- Job: hold cooling water round the exhaust pipe of a hot vacuum vessel.
- Datum: the vessel's upright axis. The pipe leaves it level and radially, 159 mm outside.
- Inner end: closes on the vessel's round jacket, radius 821.
- Outer end: closes on the back of the pipe's flange, 984 from the axis. Eight M10 screws on a circle of 200 may stand out 20 behind that flange.
- Water: hoses with G1/4 ends, in from straight below at 905, out straight above at 945. It runs at 3 bar; a safety valve opens at 4.5 bar.
- Indoors, wet inside, never taken off.
- Six a year.

The sleeve has to seal on a cylinder at one end and a flat at the other, and clear the screws. I turn it from heavy 304L pipe, half from each end, and weld it to both neighbours.

The bore of 172 leaves 6.5 mm of water all round the pipe. The outside is 190, a wall of 9, which holds the G1/4 threads without welded bosses. That diameter would touch the screws, whose inner edges lie on 190, so the last 25 mm is turned down to 178. The 3 mm wall left there sees 0.45 x 87 / 3 = 13 MPa at the safety valve's pressure.

The inner end is milled to a saddle of radius 821, so it lies on the jacket all round for its weld. Water enters at the bottom and leaves at the top, 39 mm from the flange, so little air stays trapped.

The G1/4 ends seal on a flat. Under a 20 mm washer the bare round falls away 0.5 mm, and would leak, so each port has a spot face 22 across and 0.7 deep. That leaves 8.3 mm of wall for the thread, six turns.

CAD program (OpenSCAD, mm):

```openscad
// Exhaust sleeve. It sits on the jacket with a saddle; water enters below, and leaves at the top beside the flange.
// z = 0 lies 815 from the vessel's axis; z points outward along the pipe, and y up.

$fn = 192;

BORE_R = 780;
WALL = 12;  // the wall bears vacuum and the water's safety valve together, 5.5 bar from outside
WATER_GAP = 23;
JACKET = 6;
JACKET_R = BORE_R + WALL + WATER_GAP + JACKET;
ISO_T = 16;
EXHAUST_U = 1000;

// water sleeve of the exhaust port
COOLER_D = 190;
COOLER_BORE = 172;
COOLER_NECK = [178, 25];  // diameter, length
COOLER_U = 815;
COOLER_IN_U = 905;
COOLER_OUT_U = 945;
COOLER_L = EXHAUST_U - ISO_T - COOLER_U;
G14 = 13.16;
PORT_DEEP = 16;
PORT_FACE = [22, 0.7];  // diameter, depth of the spot face on which a hose end seals

eps = 0.1;

COOLER_PORTS = [[-1, COOLER_IN_U], [1, COOLER_OUT_U]];  // side (-1 below, 1 above), distance from the vessel's axis

module exhaust_sleeve_blank() {
    difference() {
        union() {
            cylinder(d = COOLER_D, h = COOLER_L - COOLER_NECK[1]);
            cylinder(d = COOLER_NECK[0], h = COOLER_L);
        }
        translate([0, 0, -eps])
            cylinder(d = COOLER_BORE, h = COOLER_L + 2 * eps);
    }
}

// The jacket's outside, which cuts the saddle
module jacket() {
    translate([0, 0, -COOLER_U])
        rotate([90, 0, 0])
            cylinder(r = JACKET_R, h = 2 * COOLER_D, center = true, $fn = 720);
}

module cooler_port(side, u) {
    translate([0, side * (COOLER_D / 2 + eps), u - COOLER_U])
        rotate([side * 90, 0, 0]) {
            cylinder(d = G14, h = PORT_DEEP + eps);
            cylinder(d = PORT_FACE[0], h = PORT_FACE[1] + eps);
        }
}

difference() {
    exhaust_sleeve_blank();
    jacket();
    for (port = COOLER_PORTS)
        cooler_port(port[0], port[1]);
}
```
